- Job: the rotating half of a robot joint's holding brake. A fixed pin rises into it and stops the rotor.
- Datum: the shaft axis.
- Shaft: 25 mm journal, up to 3,025 rpm.
- Clamping: greased shim rings, 25 x 35 mm, press on both faces with 448 N. The part must slip between them at about 1.6 N m; assume friction of 0.12.
- Pin: 7 mm diameter, parallel to the shaft at radius 26.8 mm. It rises 1.5 mm past the part's lower face and must do so in one pass at full speed. Pin and plunger accelerate at about 395 m/s².
- Release rod: 2 mm diameter, at radius 27.8 mm. It must pass the part freely.
- Dry, closed housing with some grease.
- 900 a year.

The pin needs time to rise, so the openings matter most. With four arms, 4 mm wide, the pin has 67° of free turn, or 3.7 ms, and rises ½ × 395 × 0.0037² = 2.7 mm. Six arms would leave 2.0 ms and 0.8 mm, short of the 1.5 mm needed.

The arms end at radius 26 mm. That overlaps the pin by 2.7 mm and clears the release rod by 0.8 mm. The hub is 36 mm across, so the shims bear on their whole face, and slip comes at 2 × 0.12 × 448 × 0.015 = 1.6 N m.

At slip the pin pushes an arm with 1.6 / 0.025 = 64 N. Over 7 mm, on a section 4 x 2 mm, that bends it at 84 MPa, before impact.

The flat outline suits laser cutting from C45. Hardening resists the pin's blows, and grinding both faces keeps the slip torque even. The 25.24 mm bore turns freely on the journal. Corners have 0.8 mm radii.

CAD program (CadQuery, mm):

```python
"""Large brake star."""

import cadquery as cq

STAR_ARMS, STAR_ARM_W, STAR_T = 4, 4, 2

bearing = (25, 37, 7)
star_d, star_root = 52, 36


def evenly(count, start=0):
    return [start + 360 * k / count for k in range(count)]


star = cq.Workplane("XY").circle(star_root / 2).extrude(STAR_T)
arm = cq.Workplane("XY").box(star_d, STAR_ARM_W, STAR_T, centered=(True, True, False))
for a in evenly(STAR_ARMS)[:STAR_ARMS // 2]:
    star = star.union(arm.rotate((0, 0, 0), (0, 0, 1), a))

result = (
    star.edges("|Z").fillet(0.8)
    .faces(">Z").workplane(origin=(0, 0, 0)).hole(2 * (bearing[0] / 2 + 0.12))
    .rotate((0, 0, 0), (0, 0, 1), 180 / STAR_ARMS)
)
```
